Each camera of a sky survey mount, 5.5 kg with its lens, tilts through 15° on two pivots, one on each side. The pivot fits a flat pad, 32 mm wide and 37 mm high, with a 6 mm centring hole 6 mm deep and four M3 threads on a 20 mm square. It runs in a bronze bush with 8 mm bore, 12 mm long and 12 mm outside, whose block begins 5.1 mm from the pad. That block is 18 mm wide, rounded above the axis to a 9 mm radius, and has a 32 mm wide foot from 6 to 10 mm below the axis. Play must stay small, as it shows in the pictures. The site is dusty and damp at night; 32 are needed a year.

Flange and pin are one piece, turned from square bar in 303 stainless, so no joint adds play and dew does no harm. The 30 mm square flange, 4 mm thick, fits the pad, and a 6 mm pilot centres it so that the screws don't have to.

The pin is 7.97 mm in diameter, 0.03 under the bush, and 14 mm long, so it passes right through. Even with the camera's whole 54 N on one side it bends with only about 7 MPa. A collar, 12 mm across and 1 mm high, runs against the bush's end and leaves 0.1 mm of float.

The lower two screws face the block's foot with just 1.1 mm between, so their holes are countersunk. The upper two stay more than 11 mm from the axis, clear of the 9 mm round, and take ordinary cap heads.

CAD program (CadQuery, mm):

```python
"""Trunnion."""

import cadquery as cq

CLEARANCE = {3: 3.4}
SUNK_HEAD = 2.24  # ISO 10642, in diameters
LEAD_IN = 0.5
PLAY = 0.03
TILT_PLAY = 0.03
FLANGE_W, FLANGE_T, PAD_PILOT, PAD_PILOT_L = 30, 4, 6, 4
TRUNNION_D = 8
TRUNNION_L = 14
TRUNNION_COLLAR = 1
BUSH = (8, 12, 12)
LOW_PAD_SCREWS, TOP_PAD_SCREWS = [(-10, -10), (10, -10)], [(-10, 10), (10, 10)]  # M3


def pad_flange():
    """Fits the camera's pad: z = 0 on the pad and runs outward along the pivot's axis; y is up on the camera."""
    return (
        cq.Workplane("XY")
        .box(FLANGE_W, FLANGE_W, FLANGE_T, centered=(True, True, False))
        .faces("<Z").workplane()
        .circle(PAD_PILOT / 2 - PLAY).extrude(PAD_PILOT_L)
        .faces("<Z").edges().chamfer(LEAD_IN)
    )


def make_trunnion():
    return (
        pad_flange()
        # collar and pin
        .faces(">Z").workplane()
        .circle(BUSH[1] / 2).extrude(TRUNNION_COLLAR)
        .faces(">Z").workplane()
        .circle((TRUNNION_D - TILT_PLAY) / 2).extrude(TRUNNION_L)
        .faces(">Z").edges().chamfer(LEAD_IN)
        # screw holes, from the flange's outer face
        .copyWorkplane(cq.Workplane("XY", origin=(0, 0, FLANGE_T)))
        .pushPoints(LOW_PAD_SCREWS)
        .cskHole(CLEARANCE[3], SUNK_HEAD * 3, 90)
        .copyWorkplane(cq.Workplane("XY", origin=(0, 0, FLANGE_T)))
        .pushPoints(TOP_PAD_SCREWS)
        .hole(CLEARANCE[3])
    )


result = make_trunnion()
```
